We need an end piece for the front beam of a switchgear truck. It closes the tube and guides the locking tongue that slides out through it into the cabinet.

Measure from the tube's end and its rear face. The tube is 40 high and 25 deep outside, with 2 wall and 3 corner radius. The tongue is a steel bar, 18 high and 5 thick, at mid-height, with its middle 8.5 in front of the rear face. It slides 15 along the tube. Drawn in, its tip still stands 3 outside the tube's end, so stay within that. The tube's front wall has a 5.5 hole at mid-height, 7 from the end.

If somebody forces the racking crank against a stop, each tongue is pushed forwards or backwards with 3.6 kN. Indoor use, 6,000 a year.

The piece must take 3.6 kN from a steel bar, and it needs a slot, a plug and a thread in one. At 6,000 a year I die-cast it in zinc. The slot's draft leaves the bar only the cap's outer 2 to bear on. Slid out, the bar stands 16 beyond the cap; pushed midway along that, it also levers against the slot's inner end, so the mouth takes 3.6 x (1 + 9/15) = 5.8 kN. Over 18 x 2 that is 160 MPa. Die-cast zinc yields at a little over 200, so the mouth holds, but with little to spare.

A 2 mm plate covers the tube's end, inside the 3 allowed. Behind it a plug goes 14 into the tube with 0.1 play all round, drafted by 1 degree. At its outer end the slot is 5.4 wide and 22.4 high, so the tongue has 0.2 there on each broad face; inward the draft widens it.

The M5 thread lies 7 deep, in the middle of the plug, to meet the hole in the tube. In front of the slot the plug would be a thick lump, which shrinks and turns porous. So I core it from inside on both sides of a 9 wide screw boss, and from outside over the screw, which leaves walls of about 2.5 there. Above and below the slot, blocks 6 to 7 thick stay solid and may still turn porous.

The part in FreeCAD (millimetres):

```python
"""Beam cap. It plugs the beam's end and guides the tongue."""

import math
import FreeCAD as App
import Part
from FreeCAD import Vector

SIDES = (-1, 1)
BEAM_W, BEAM_H, BEAM_T, BEAM_R, BEAM_Y = 25, 40, 2, 3, 323
TONGUE_X = -11
TONGUE_T = 5
TONGUE_H = 18
MOULD_WALL = 2.5
MOULD_FILLET = 0.7
DRAFT = 1
CAP_SCREW_Y = BEAM_Y - 7


def oblong(u0, u1, v0, v1, radius, z=0):
    """A closed wire round a rectangle with rounded corners, at height z."""
    v0, v1 = min(v0, v1), max(v0, v1)
    a, b, c, d = u0 + radius, u1 - radius, v0 + radius, v1 - radius
    up = Vector(0, 0, 1)
    return Part.Wire([
        Part.makeLine(Vector(a, v0, z), Vector(b, v0, z)),
        Part.makeCircle(radius, Vector(b, c, z), up, 270, 360),
        Part.makeLine(Vector(u1, c, z), Vector(u1, d, z)),
        Part.makeCircle(radius, Vector(b, d, z), up, 0, 90),
        Part.makeLine(Vector(b, v1, z), Vector(a, v1, z)),
        Part.makeCircle(radius, Vector(a, d, z), up, 90, 180),
        Part.makeLine(Vector(u0, d, z), Vector(u0, c, z)),
        Part.makeCircle(radius, Vector(a, c, z), up, 180, 270),
    ])


def drafted(u0, u1, v0, v1, radius, z, height, taper):
    """An oblong block from z to z + height that narrows by taper degrees a side."""
    v0, v1 = min(v0, v1), max(v0, v1)
    d = abs(height) * math.tan(math.radians(taper))
    start = oblong(u0, u1, v0, v1, radius, z)
    end = oblong(u0 + d, u1 - d, v0 + d, v1 - d, radius - d, z + height)
    return Part.makeLoft([start, end], True, True)


screw_hole = 5

inset, deep = BEAM_T + 0.1, 2 * (BEAM_Y - CAP_SCREW_Y)
cap = Part.Face(oblong(-BEAM_W, 0, -BEAM_H / 2, BEAM_H / 2, BEAM_R)).extrude(Vector(0, 0, BEAM_T))
plug = drafted(inset - BEAM_W, -inset, inset - BEAM_H / 2, BEAM_H / 2 - inset, 1.5, 0, -deep, DRAFT)
cap = cap.fuse(plug).removeSplitter()

slot = (TONGUE_X - 0.2, TONGUE_X + TONGUE_T + 0.2, -TONGUE_H / 2 - 2.2, TONGUE_H / 2 + 2.2, 2.5)
cap = cap.cut(Part.Face(oblong(*slot)).extrude(Vector(0, 0, BEAM_T)))
cap = cap.cut(drafted(*slot, 0, -deep, -DRAFT))

core_x = (inset + MOULD_WALL - BEAM_W, TONGUE_X - MOULD_WALL)
for s in SIDES:  # cored beside the screw's boss
    cap = cap.cut(drafted(*core_x, s * 4.5, s * (BEAM_H / 2 - inset - MOULD_WALL), 1.5, -deep, deep - 0.5, DRAFT))
cap = cap.cut(drafted(*core_x, -MOULD_WALL, MOULD_WALL, 1.5, BEAM_T, -2 * BEAM_T, 2 * DRAFT))

floor_edges = [e for floor in (0.5, BEAM_T) for e in cap.Edges
               if all(abs(v.Z + floor) < 0.1 for v in e.Vertexes)]
cap = cap.makeFillet(MOULD_FILLET, floor_edges)

cap = cap.cut(Part.makeCylinder(screw_hole / 2, BEAM_W, Vector(-BEAM_W, 0, -deep / 2), Vector(1, 0, 0)))

result = cap
Part.show(result)
```
